- Presses a rubber wiping blade against its curved beam, and lets a cleaner free the blade by hand.
- Datum: the centre of the arc; angles count from the middle of the squeegee.
- The blade's outer face has a radius of 561 mm. The beam behind it stands 21 to 51 mm above the floor.
- Two upright pins of 5 mm stand at 30° left and right, on a radius of 564.5 mm. They are pressed in from above once the band is in place, through a plate 51 mm above the floor, and end in feet whose tops are at 18 mm. From the right pin's centre there are 7.7 mm to a block.
- A bought toggle latch of stainless steel, with a base of 26 x 22 mm, sits 25.6° to the left. Its loop pulls on the left pin.
- The blade needs about 0.5 N of pressure on each millimetre of its length.
- Always wet with dirty water and detergent.
- Yearly: 500.

A band under tension presses all along an arc, with one latch in place of a row of screws. The tension follows from the radius: 0.5 N/mm x 561 mm = 280 N. Friction on the blade takes some of it between the latch and the right pin. With a coefficient of about 0.3 on wet rubber, over 55° or 0.95 rad, the latch must pull e^(0.3 x 0.95) = 1.33 times as hard for the far end to keep its 280 N. So the latch is set to about 370 N.

In a band of 30 x 1.2 mm that is only 10 MPa. The width matches the beam's height, so the blade is backed where it is pressed. Stainless 304 stands the dirty water, and the latch can be spot-welded to it.

The right end is curled round its pin with an inside radius of 2.65 mm, so it turns on the pin by hand. With the latch open, the band swings away from the blade and frees it. It stays on its pin: the curl's free leg reaches 5 mm past the pin's centre, so to unhook it the band would have to move 7.5 mm toward the block, and there are only 3.9 mm. To change the band, the pin is driven out upward. The curl sets the thickness. The pin's centre is 3.15 mm from the middle of the sheet. If detergent takes the friction away, the latch's whole pull arrives here: 370 x 3.15 / 7.2 = 162 MPa of bending, which 304 bears, as it yields at about 210 MPa. The curl stays within 4 mm of the pin's centre on that side, clear of the block.

The left end stops at 28°, which supports the whole latch base and leaves the pin free.

It is laser-cut flat, rolled to 560.8 mm, so that it bites 0.2 mm into the rubber, and then curled. The two corners of its left end are rounded to 5 mm in the cut, and all edges are deburred: square corners of 1.2 mm sheet could cut the wet hand that opens the latch. The rounding ends 5.5 mm short of the latch base, which stays fully supported.

CAD program (FreeCAD, mm):

```python
"""Rear strap."""

import math
import FreeCAD as App
import Part
from FreeCAD import Vector

SIDES = (-1, 1)
BLADE_SPAN = 706
BLADE_SAG = 125
BLADE_R = round((BLADE_SPAN ** 2 / 4 + BLADE_SAG ** 2) / (2 * BLADE_SAG))
STRAP_T, STRAP_Z, STRAP_START, STRAP_BITE, HOOK_PIN_D, HOOK_ANGLE = 1.2, (20, 50), -28, 0.2, 5, 30
STRAP_CORNER = 5  # radius at the left end, where a wet hand works the latch; all edges are deburred


def arc_point(r, angle):
    """Angles count from -y, the middle of the squeegee, toward +x."""
    return Vector(r * math.sin(math.radians(angle)), -r * math.cos(math.radians(angle)), 0)


def arc(r, a, b):
    return Part.Arc(arc_point(r, a), arc_point(r, (a + b) / 2), arc_point(r, b)).toShape()


STRAP_R = BLADE_R - STRAP_BITE
HOOK_R = STRAP_R + STRAP_T + HOOK_PIN_D / 2 + 0.05
HOOK_PINS = [arc_point(HOOK_R, side * HOOK_ANGLE) for side in SIDES]


def make_rear_strap():
    """Its right end is curled round a pin; the latch draws its left end toward the other."""
    end_angle = HOOK_ANGLE - 1
    end = App.Placement(arc_point(STRAP_R, end_angle), App.Rotation(Vector(0, 0, 1), end_angle))
    pin, r = end.inverse().multVec(HOOK_PINS[1]), HOOK_PIN_D / 2 + 0.15
    far, out = pin.x + r + STRAP_T - 0.1, -2 * (r + STRAP_T)
    tip, bend = pin.x - 5, far - r - STRAP_T

    def at_end(x, y):
        return end.multVec(Vector(x, y, 0))

    def line(a, b):
        return Part.LineSegment(a, b).toShape()

    inside = [at_end(bend, -STRAP_T), at_end(far - STRAP_T, out / 2), at_end(bend, out + STRAP_T)]
    outside = [at_end(bend, out), at_end(far, out / 2), at_end(bend, 0)]
    profile = Part.Wire([
        arc(STRAP_R + STRAP_T, STRAP_START, end_angle),
        line(at_end(0, -STRAP_T), inside[0]),
        Part.Arc(*inside).toShape(),
        line(inside[2], at_end(tip, out + STRAP_T)),
        line(at_end(tip, out + STRAP_T), at_end(tip, out)),
        line(at_end(tip, out), outside[0]),
        Part.Arc(*outside).toShape(),
        line(outside[2], at_end(0, 0)),
        arc(STRAP_R, end_angle, STRAP_START),
        line(arc_point(STRAP_R, STRAP_START), arc_point(STRAP_R + STRAP_T, STRAP_START)),
    ])
    face = Part.Face(profile).translated(Vector(0, 0, STRAP_Z[0]))
    strap = face.extrude(Vector(0, 0, STRAP_Z[1] - STRAP_Z[0]))

    # the two short edges across the sheet at its left end
    corners = [e for e in strap.Edges if e.CenterOfMass.x < 0 and abs(e.Length - STRAP_T) < 1e-4]
    return strap.makeFillet(STRAP_CORNER, corners)


result = make_rear_strap()
Part.show(result)
```
